Rain and wash water collect on a mower's sloping control panel. Your part takes the water from a 12.2 mm hole in the panel's 2 mm steel floor and hands it to a hose.

Datum: the hole's centre on the floor's top surface. The floor falls at 20° towards the machine's end face. The inside of that face is upright, 37 mm from the datum. A controller stands below: its top is 59 mm down, and it fills the space backwards from a line 8 mm nearer the end face than the datum, so the hose must pass between it and the face. The hose has a 12 mm bore and is 15 mm outside.

Nothing may stand above the floor, and no water may stay in the part. There is no load but the hose. Two per machine, 400 a year.

Straight down from the hole lies the controller, so the outlet has to turn towards the end face before it meets the hose.

I take 12 x 1 mm steel tube: it fits the hole with 0.1 mm all round for a weld, and the hose pushes straight onto it. Its top end is cut square and sits flush with the floor, so nothing holds water back.

The tube leaves square to the floor and bends once, by 65°. Since the floor itself leans 20°, the outlet then points down at 45° towards the face. Every part of the tube falls, so it empties itself.

The bend's radius is 24 mm, twice the diameter, which an ordinary bender manages. About 15 mm of straight tube remains for the hose. The tube's end is plain and the hose's bore is the same 12 mm, so by itself the hose has no sure grip and can shake off above the controller. I therefore hold it on this straight with a spring clip for 15 mm hose, at most 12 mm wide, one to each tube. Hose and clip go on before the panel is set on the machine. The outlet ends 13 mm nearer the face and 44 mm below the hole, above the controller.

The part in CadQuery (millimetres):

```python
"""Drain tube. Flush with the panel's floor at its low edge; its hose runs down between the controller and the end face.

The origin is the hole's centre on the floor's top surface. z stands square to the floor, so it leans 20 degrees from upright; -y points down the floor's slope, towards the end face."""

import math
import cadquery as cq

DRAIN_D = 12
DRAIN_WALL = 1
DRAIN_BEND = 24
DRAIN_TURN = 65
DRAIN_LEGS = (24, 30)  # the second leaves 15 straight for the hose and its spring clip


def sin(degrees):
    return math.sin(math.radians(degrees))


def cos(degrees):
    return math.cos(math.radians(degrees))


setback = DRAIN_BEND * math.tan(math.radians(DRAIN_TURN / 2))  # from the legs' corner to each end of the bend

path = (
    cq.Workplane("YZ")
    .lineTo(0, -DRAIN_LEGS[0] + setback)
    .tangentArcPoint((-setback * sin(DRAIN_TURN), -DRAIN_LEGS[0] - setback * cos(DRAIN_TURN)), relative=False)
    .lineTo(-DRAIN_LEGS[1] * sin(DRAIN_TURN), -DRAIN_LEGS[0] - DRAIN_LEGS[1] * cos(DRAIN_TURN))
)

result = (
    cq.Workplane("XY")
    .circle(DRAIN_D / 2)
    .circle(DRAIN_D / 2 - DRAIN_WALL)
    .sweep(path)
)
```
